- Keeps a robot's wrist level: it ties a lever at the elbow to a like one at the wrist, and swings beside both.
- Two parallel pins, 1,550 mm apart. Distances below run outward from the face in which each pin is seated.
- Each pin carries a sealed ball bearing, 62 mm outside, from 10 to 33.8 mm, and a lip seal 62 × 8 beyond it.
- The levers' rough cast sides stand up to 3 mm proud of that face, and the rod sweeps over them.
- Load: 4 kN steady pull with 180 kg on the tool, reversing when the arm brakes.
- Half its weight hangs at the wrist, so keep it light.
- Dusty hall. 500 a year.

A 4 kN pull is little for a rod this size; what counts is that it doesn't buckle when the load reverses, and that it weighs little. A welded tube with two bored ends would do, but it needs a jig and machining after welding. At this volume I cast it in A356, heat-treated to T6, and machine only the eyes.

The shank is a channel, 60 mm high and 36 thick, with a 17 mm web. That section buckles at about 35 kN over 1,550 mm, nearly nine times the steady load. The recess opens outward, and the back is flat and stays nearly 4 mm clear of the levers' rough sides.

Each eye is 40 mm wide and bored 34 deep from outside, for the bearing and then the seal. A 6 mm lip at the back stops the bearing. Both bores are made from the same side, which keeps them parallel.

The part in CadQuery (millimetres):

```python
"""Level rod. The elbow's pin is at x = 0 and the wrist's at x = 1550, both along Y. The faces in which they are seated lie on y = 24, and outward is -Y."""

import math
import cadquery as cq

FOREARM = 1550
DRAFT = 1.5
LEAD_IN = 1
SEAT_GRIP = 0.04
PIVOT_OD, PIVOT_EYE, PIVOT_LIP = 62, 40, 6
ROD_EYE = 41
NECK_X, NECK_HALF, NECK_R = 170, 30, 800
RECESS_START, RECESS_HALF, RECESS_DEPTH = 52, 20, 20
ROD_BACK = 17  # y of the shank's flat back, which sweeps over the raw faces of both levers
GATE_X = -42
GATE_SIZE = (16, 20)


def rod_side():
    """The side view: two eyes, joined by a shank that narrows behind each of them."""
    lean = math.asin(ROD_EYE / math.hypot(NECK_X, NECK_HALF)) - math.atan2(NECK_HALF, NECK_X)
    cut = NECK_R * math.tan(lean / 2)
    eye_x, eye_z = ROD_EYE * math.sin(lean), ROD_EYE * math.cos(lean)
    bend_x, bend_z = NECK_X - cut * math.cos(lean), NECK_HALF + cut * math.sin(lean)
    flat_x = NECK_X + cut
    return (
        cq.Workplane("XZ")
        .moveTo(eye_x, -eye_z)
        .lineTo(bend_x, -bend_z)
        .tangentArcPoint((flat_x, -NECK_HALF), relative=False)
        .lineTo(FOREARM - flat_x, -NECK_HALF)
        .tangentArcPoint((FOREARM - bend_x, -bend_z), relative=False)
        .lineTo(FOREARM - eye_x, -eye_z)
        .threePointArc((FOREARM + ROD_EYE, 0), (FOREARM - eye_x, eye_z))
        .lineTo(FOREARM - bend_x, bend_z)
        .tangentArcPoint((FOREARM - flat_x, NECK_HALF), relative=False)
        .lineTo(flat_x, NECK_HALF)
        .tangentArcPoint((bend_x, bend_z), relative=False)
        .lineTo(eye_x, eye_z)
        .threePointArc((-ROD_EYE, 0), (eye_x, -eye_z))
        .close()
    )


def side_boss(outline, top, edge=0):
    """A side view raised from the parting to y = top, with draft and a rounded top edge."""
    solid = cq.Workplane("XZ").add(outline.val()).toPending().extrude(-top, taper=DRAFT)
    return solid.faces(">Y" if top > 0 else "<Y").edges().fillet(edge) if edge else solid


def slab(outline, right, left, edge=0):
    """A side view raised both ways from the parting."""
    return side_boss(outline, right, edge).union(side_boss(outline, left, edge))


half = PIVOT_EYE / 2
rod = slab(rod_side(), 1 - half, ROD_BACK, 5)
for x in (0, FOREARM):
    rod = rod.union(slab(cq.Workplane("XZ").center(x, 0).circle(39), -half, half))

groove = (
    cq.Workplane("XZ", origin=(FOREARM / 2, -half, 0))
    .sketch()
    .rect(FOREARM - 2 * RECESS_START, 2 * RECESS_HALF)
    .vertices()
    .fillet(10)
    .finalize()
    .extrude(-RECESS_DEPTH, taper=3)
    .faces(">Y")
    .edges()
    .fillet(5)
)
rod = rod.cut(groove)

# The ingate, from inside the casting to its dressed face
wide, high = (size / 2 for size in GATE_SIZE)
narrow = wide - high * math.tan(math.radians(2 * DRAFT))
ingate = (
    cq.Workplane("YZ", origin=(GATE_X, 0, 0))
    .polyline([(0, -wide), (high, -narrow), (high, narrow), (0, wide), (-high, narrow), (-high, -narrow)])
    .close()
    .extrude(8)
)
rod = rod.union(ingate)

# A bearing's seat from the right, with a lip behind it
seat = (PIVOT_OD - SEAT_GRIP) / 2
core = (PIVOT_OD - 8) / 2
lip = half - PIVOT_LIP
bore = (
    cq.Workplane("XY")
    .polyline([
        (0, -half - 1),
        (seat + LEAD_IN, -half - 1),
        (seat + LEAD_IN, -half),
        (seat, -half + LEAD_IN),
        (seat, lip),
        (core, lip),
        (core, half + 1),
        (0, half + 1),
    ])
    .close()
    .revolve(360, (0, 0, 0), (0, 1, 0))
)
for x in (0, FOREARM):
    rod = rod.cut(bore.translate((x, 0, 0)))

result = rod
```
